A centrifugal blower's scroll needs its inlet-side wall, 600 a year, for filtered air at up to 85% humidity and about 1.3 kPa. From the shaft axis, the scroll's folded 1.21 mm wall has its inner face at z −130 below, z 116 above, x −122 on one side and x 134.6 on the other, and its outlet spans x 30 to 122 at z 222, where a flange is welded on. The 210 mm wheel must go in and out through this wall after the scroll is welded. A 244 mm inlet ring and a finger guard then cover the opening, held by three M4 screws on a 230 mm circle at 40°, 160° and 280°; the opposite wall is screwed to the motor, which stands on its own feet.

This wall carries only air pressure, the inlet ring and the guard, so a flat plate of 1.52 mm steel DC01 will do. It is laser cut with no bends, welded to the scroll and zinc plated afterwards.

The round opening is 214 mm, which lets the 210 mm wheel pass with 2 mm all round. The balanced wheel can therefore go onto the motor shaft last, and come off without cutting the scroll.

Three 5.4 mm holes take M4 clinch nuts, since the inside can't be reached once the scroll is closed. On the 230 mm circle they keep 5.3 mm of metal to the opening.

The outline follows the scroll 4 mm outside its inner face. After the 1.21 mm wall, 2.8 mm is left as a ledge for the weld. Above the opening the plate rises to z 124, so the inlet ring's full 122 mm radius has a seat.

The part in build123d (millimetres):

```python
"""Inlet cheek."""

import math
from functools import cache
from build123d import *

SKIN = 1.21
STIFF = 1.52
CLINCH_HOLE = {3: 4.2, 4: 5.4, 5: 6.4, 6: 8.7}
LOW_SEAM = 600
MID_RAIL = 60
FAN_DECK_Z = LOW_SEAM - MID_RAIL / 2
FAN_AT = (152, -22, 300)  # the blower's place in its machine; only the height is used here, for OUTLET_Z
WHEEL_D = 210
SCROLL_RIM = 4
INLET_HOLE = WHEEL_D + 4
INLET_PCD = 230
INLET_TURN = 40
INLET_D = 244
OUTLET_X = (30, 122)
CONNECTOR_H = 45
OUTLET_Z = FAN_DECK_Z - SKIN - CONNECTOR_H - STIFF - FAN_AT[2]
SPIRAL = [(143, -130, 131), (-122, -130, 124), (-122, 116, 119), (33, 116, 100), (71, 89, 3)]
CUT = Mode.SUBTRACT


def polar(r, degrees):
    return r * math.cos(math.radians(degrees)), r * math.sin(math.radians(degrees))


def bolt_circle(d, count, start=0):
    return [polar(d / 2, start + 360 * k / count) for k in range(count)]


def outline(plane, corners):
    """A closed sketch through (u, v) or (u, v, radius)."""
    points = [Vector(c[0], c[1]) for c in corners]
    turns = []
    for k, (point, corner) in enumerate(zip(points, corners)):
        radius = corner[2] if len(corner) > 2 else 0
        back, on = (points[k - 1] - point).normalized(), (points[(k + 1) % len(points)] - point).normalized()
        if radius:
            half = math.acos(back.dot(on)) / 2
            leg = radius / math.tan(half)
            turns.append([point + back * leg, point + (back + on).normalized() * (radius / math.sin(half) - radius), point + on * leg])
        else:
            turns.append([point])
    with BuildSketch(plane) as sketch:
        with BuildLine():
            for before, turn in zip(turns[-1:] + turns, turns):
                Line(before[-1], turn[0])
                if len(turn) > 1:
                    ThreePointArc(*turn)
        make_face()
    return sketch.sketch


def prism(sketch, axis, ends, mode=Mode.ADD):
    """Extrudes a sketch that lies on a main plane from one place on the axis to another."""
    way = Vector(*(float(axis == a) for a in "XYZ"))
    extrude(sketch.moved(Location(way * ends[0])), amount=ends[1] - ends[0], dir=way, mode=mode)


def bosses(axis, points, d, ends, mode=Mode.ADD):
    """Cylinders along an axis; the points give the two other coordinates in the order x, y, z."""
    k = "XYZ".index(axis)
    with Locations(*[(*p[:k], sum(ends) / 2, *p[k:]) for p in points]):
        Cylinder(d / 2, abs(ends[1] - ends[0]), rotation=[(0, 90, 0), (90, 0, 0), (0, 0, 0)][k], mode=mode)


def holes(axis, points, d, ends):
    bosses(axis, points, d, ends, CUT)


CENTRE = [(0, 0)]


def cheek_outline():
    (right, low, first), (left, _, second), (_, _, third) = SPIRAL[:3]
    rim, neck, high = SCROLL_RIM, OUTLET_X[0] - SCROLL_RIM, INLET_D / 2 + 2
    return outline(Plane.XZ, [(OUTLET_X[1] + rim, OUTLET_Z), (right + rim, low - rim, first + rim), (left - rim, low - rim, second + rim),
                              (left - rim, high, third + rim), (neck, high, 10), (neck, OUTLET_Z)])


INLET_SCREWS = bolt_circle(INLET_PCD, 3, INLET_TURN)


@cache
def make_inlet_cheek():
    with BuildPart() as cheek:
        prism(cheek_outline(), "Y", (-STIFF, 0))
        holes("Y", CENTRE, INLET_HOLE, (-STIFF, 0))
        holes("Y", INLET_SCREWS, CLINCH_HOLE[4], (-STIFF, 0))
    return cheek.part


result = make_inlet_cheek()
```
